Two thighs of a walking manikin meet at the middle with a gap of 5.2 mm. In this gap hangs the part that carries both hips. Six a year, in damp air.

Origin: the hip axis, x forward, y up. Above, two blocks clamp the part from both sides, from y = 100 to 148 and x = -1 to 29, with M6 bolts at (6, 116) and (6, 132). A cable duct is held by M3 screws at x = -9.5, y = 101, 107, 113 and 119.

The axle has a 14.06 mm press seat and a 90 degree head, 16 mm across, flush on each face. Friction discs of 62 mm press on both faces round it.

Each leg has a stop lug, 32 to 42 mm from the axis and 10 degrees to each side of its middle. It points down when the leg hangs and ends 0.4 mm short of mid-plane. Legs swing 90 degrees forward and 25 back. A 100 N push at the foot, 738 mm down, puts 2.0 kN on a lug.

Four millimetres of stainless 304 plate leaves 0.6 mm to each thigh. The outline is cut by laser; then the holes are drilled, tapped and reamed.

The lower end is a disc of 42 mm radius, which backs the friction discs and reaches as far out as the lugs. Its lower front is cut back to 31.5 mm, from 10 degrees above level in front to 35 degrees behind straight down. The two ends of this cut are the stops for both legs. A lug touches over 10 mm of radius and 1.6 mm of thickness: 2.0 kN / 16 mm² = 125 MPa.

A neck 45 mm wide runs up between the clamping blocks. At their lower edge the push at the foot gives 100 N × 838 mm / 1350 mm³ = 62 MPa, or about 70 with the M3 hole there.

The axle's 14 mm hole is reamed and countersunk to 16 mm on both faces, so that its heads end flush with the plate.

The part in FreeCAD (millimetres):

```python
"""Hip blade."""

import math
import FreeCAD as App
import Part
from FreeCAD import Vector

HINGES = {"hip": (-5, 0, 738, 134, 0, (-90, 25))}
HIP_X, HIP_Z = HINGES["hip"][0], HINGES["hip"][2]
BLADE_T = 4
HIP_PLATE_D = 84
SPINE_X = 24


def hole(x, y, d):
    """A hole for the drilling jig; one that is tapped is drawn at the thread's major diameter."""
    return Part.makeCylinder(d / 2, BLADE_T + 2, Vector(x, y, -1))


def polar(radius, angle):
    return Vector(radius * math.cos(math.radians(angle)), radius * math.sin(math.radians(angle)), 0)


AXLE_D = 14
STOP_R = 32
STOP_HALF = 10
AXLE_HEAD_D = 16


def sector(inner, outer, start, finish):
    """A part of a ring, anticlockwise from one angle to the other."""
    near, far = [[polar(r, a) for a in (start, (start + finish) / 2, finish)] for r in (inner, outer)]
    return Part.Face(Part.Wire([
        Part.LineSegment(near[0], far[0]).toShape(),
        Part.Arc(*far).toShape(),
        Part.LineSegment(far[2], near[2]).toShape(),
        Part.Arc(*near[::-1]).toShape(),
    ]))


BLADE_BACK = -16
DUCT_SCREWS = {-1: [(-9.5, 101), (-9.5, 113)], 1: [(-9.5, 107), (-9.5, 119)]}
SPINE_Z = (838, 1130)
HIP_BLOCK = (30, 20, 48)
BLADE_BOLTS = (16, 32)
BLADE_BOLT_X = 1
BLADE_R = HIP_PLATE_D / 2
BLADE_TOP, BLADE_FRONT = SPINE_Z[0] + HIP_BLOCK[2] - HIP_Z, SPINE_X - HIP_X

# Axle hole, countersunk from both faces
sink = (AXLE_HEAD_D - AXLE_D) / 2
BLADE_HOLES = [
    hole(0, 0, AXLE_D),
    Part.makeCone(AXLE_HEAD_D / 2, AXLE_D / 2, sink),
    Part.makeCone(AXLE_D / 2, AXLE_HEAD_D / 2, sink, Vector(0, 0, BLADE_T - sink)),
    *[hole(BLADE_BOLT_X - HIP_X, SPINE_Z[0] + up - HIP_Z, 6.6) for up in BLADE_BOLTS],
    *[hole(x, y, 3) for spots in DUCT_SCREWS.values() for x, y in spots],
]


def blade_blank():
    disc = Part.makeCylinder(BLADE_R, BLADE_T)
    arm = Part.makeBox(BLADE_FRONT - BLADE_BACK, BLADE_TOP, BLADE_T, Vector(BLADE_BACK, 0, 0))
    blank = disc.fuse(arm).removeSplitter()
    corners = [e for e in blank.Edges if e.BoundBox.ZLength > BLADE_T / 2 and e.CenterOfMass.y > 10]
    blank = blank.makeFillet(3, corners)
    low, high = HINGES["hip"][5]
    stop = sector(STOP_R - 0.5, BLADE_R + 5, -90.2 - high - STOP_HALF, -89.8 - low + STOP_HALF)
    return blank.cut(stop.extrude(Vector(0, 0, BLADE_T)))


def plate(blank, holes):
    """A laser-cut blank with its drilled holes."""
    for cutter in holes:
        blank = blank.cut(cutter)
    return blank


result = plate(blade_blank(), BLADE_HOLES)
Part.show(result)
```
